Beside the patient's hip, a square post carries a hinge and can be set to three heights. Design the part that holds the post on its support bar. Heights are over the bed, and x runs along the bar.

- Post: 14 mm square, vertical. Its lower end stands at 28, 40 or 52.
- Bar: solid steel, 16 wide, from 7 to 27 high. It passes under the post and sticks out beyond it. The joint is permanent.
- An M10 x 1 index plunger, in a 14 mm boss, reaches the post along x at height 59, from the end away from the rail.
- The hinge's eye swings down to 74 above this part.
- The hinge pushes along x with up to 1,400 N, at heights up to 114.
- Carers lift the post in and out; it is wiped often.
- 600 a year are needed.

A square post wants a square sleeve, so I saw it from S355 tube, 20 x 20 with a 3 wall. That is 14.0 inside, too tight for the post, and 2.8 is not a stock wall, so the bore is broached to 14.4. This leaves a 2.8 wall and gives the post 0.2 a side. It ends at 73, 1 mm under the eye, because every millimetre of grip counts. With the post fully raised only 21 mm is held, and the mouth takes 1,400 x 62 / 21 = 4,130 N.

The worst bending is just above the bar: 1,400 x 87 = 122 N·m, or about 136 MPa against a yield of 355.

The bar must run right through, so that it can be welded on both faces. A notch 16.1 wide and 18 high is milled from below along x, and the tube straddles the bar. Its foot stops at 9, 2 over the bar's underside. One wall has a 10.5 mm hole at height 59 for the plunger, with its boss welded round it. Chrome plating follows the welding.

The bar closes the socket's bottom, and without a drain, plating bath or wiping fluid that runs in stays there and rusts it. So a 4 mm hole goes through one side wall, midway along x, where the thrust's bending stress is nil. It is centred at height 28, so its lower edge dips 1 under the bar's top and the way out is 3.5 wide at that level. Centred at 29, it would meet the bar's top only at a point. With the post at its lowest, the 1 mm under its end still leads to the hole.

CAD program (FreeCAD, mm):

```python
"""Hip upright. Its foot lies on z = 0, which is height 9 over the bed; x points away from the rail."""

import FreeCAD as App
import Part
from FreeCAD import Vector

SOCKET_Z = 17
BOND_GAP = 0.1
HIP_BAR_W, HIP_BAR_H = 16, 20  # the bar stands on edge, for the thrust acts high above it
UPRIGHT, UPRIGHT_WALL, UPRIGHT_FOOT, UPRIGHT_TOP = 20, 2.8, 9, 73  # the bar runs right through the upright, and is welded on both faces
PLUNGER_Z = 59
PLUNGER_THREAD = 10
DRAIN_D, DRAIN_Z = 4, 28  # its lower edge dips 1 under the bar's top, so that no sill holds fluid back


def drilled(at, along, d, depth):
    """The room of a hole that starts at a point."""
    return Part.makeCylinder(d / 2, depth, Vector(*at), Vector(*along))


def rounded_bar(width, radius, height):
    """A square bar with rounded upright edges, centred on the z axis."""
    bar = Part.makeBox(width, width, height, Vector(-width / 2, -width / 2, 0))
    return bar.makeFillet(radius, [e for e in bar.Edges if e.BoundBox.ZLength > height / 2])


UPRIGHT_NOTCH = (HIP_BAR_W + BOND_GAP, SOCKET_Z + HIP_BAR_H / 2 - UPRIGHT_FOOT)

height = UPRIGHT_TOP - UPRIGHT_FOOT
body = rounded_bar(UPRIGHT, UPRIGHT_WALL + 0.5, height)
body = body.cut(rounded_bar(UPRIGHT - 2 * UPRIGHT_WALL, 0.5, height))
body = body.cut(Part.makeBox(UPRIGHT, *UPRIGHT_NOTCH, Vector(-UPRIGHT / 2, -UPRIGHT_NOTCH[0] / 2, 0)))
body = body.cut(drilled((0, 0, PLUNGER_Z - UPRIGHT_FOOT), (1, 0, 0), PLUNGER_THREAD + 0.5, UPRIGHT))
body = body.cut(drilled((0, 0, DRAIN_Z - UPRIGHT_FOOT), (0, -1, 0), DRAIN_D, UPRIGHT))  # drain, through one side wall

result = body.removeSplitter()
Part.show(result)
```
